- Purpose: keep grease inside the slotted sleeve of a scooter's driven pulley, keep the guide pins from falling out, and seat the main spring.
- Datum: the sliding sheave's flat back, on which the collar stands. The sheave's cone starts to rise at about 27 mm radius.
- Sleeve inside: 44 mm diameter, 30 mm high. Its two O-rings, 1.5 mm cord, lie in grooves with a 42 mm floor, at heights 2.95 and 27.45 mm.
- Pin heads reach radius 21.7 mm.
- A 34 mm hub passes through the top and slides 12 mm.
- Spring: 55 mm outside, 47.4 mm inside, 200 to 250 N.
- Inside the spring, fixed parts begin 32.2 mm above the datum when the groove is open.
- Dust outside, grease inside; 100,000 a year.

The load is small: 250 N on the flat ring of the foot, about 500 mm², is 0.5 MPa. A thin drawn cup is enough, so the collar is 0.8 mm DC01, drawn in stages, pierced and blackened.

The bore is 44.4 mm. That leaves 1.2 mm above the groove floors for a 1.5 mm cord, a squeeze of 0.3 mm. It also holds the pin heads in, with 0.5 mm to spare.

The collar is 32 mm high, so its closed top stays 1.2 mm above the sleeve and 0.2 mm below the fixed parts at full stroke. The 36 mm hole clears the hub by 1 mm all round.

At the foot, a flange turns out to 59 mm and ends in a 3.2 mm lip, which stiffens it. The collar's wall, 46 mm outside, keeps the spring central with 0.7 mm of play a side, so the spring never reaches the lip, which stands 1.2 mm outside it. The flange's outer corner is rounded to 2.4 mm and so clears the rising cone.

The model, in CadQuery:

```python
"""Seal collar."""

import cadquery as cq

SEAT_T, SEAT_BEND, COLLAR_D, COLLAR_LIP = 0.8, 1.6, 59, 3.2
COLLAR_BORE, COLLAR_H, COLLAR_HOLE, COLLAR_ROOT = 44.4, 32, 36, 1

bore, lip, t = COLLAR_BORE / 2, COLLAR_D / 2, SEAT_T
hole = COLLAR_HOLE / 2

section = cq.Sketch().polygon([
    (hole, COLLAR_H - t), (bore, COLLAR_H - t), (bore, 0), (lip, 0), (lip, COLLAR_LIP), (lip - t, COLLAR_LIP),
    (lip - t, t), (bore + t, t), (bore + t, COLLAR_H), (hole, COLLAR_H), (hole, COLLAR_H - t),
])
for inside, outside, bend in [((bore, COLLAR_H - t), (bore + t, COLLAR_H), SEAT_BEND),
                              ((bore + t, t), (bore, 0), COLLAR_ROOT), ((lip - t, t), (lip, 0), SEAT_BEND)]:
    for (x, y), radius in [(inside, bend), (outside, bend + t)]:
        section = section.reset().vertices(cq.selectors.NearestToPointSelector((x, y, 0))).fillet(radius)
section.reset()

result = cq.Workplane("XZ").placeSketch(section).revolve(360, (0, 0, 0), (0, 1, 0))
```
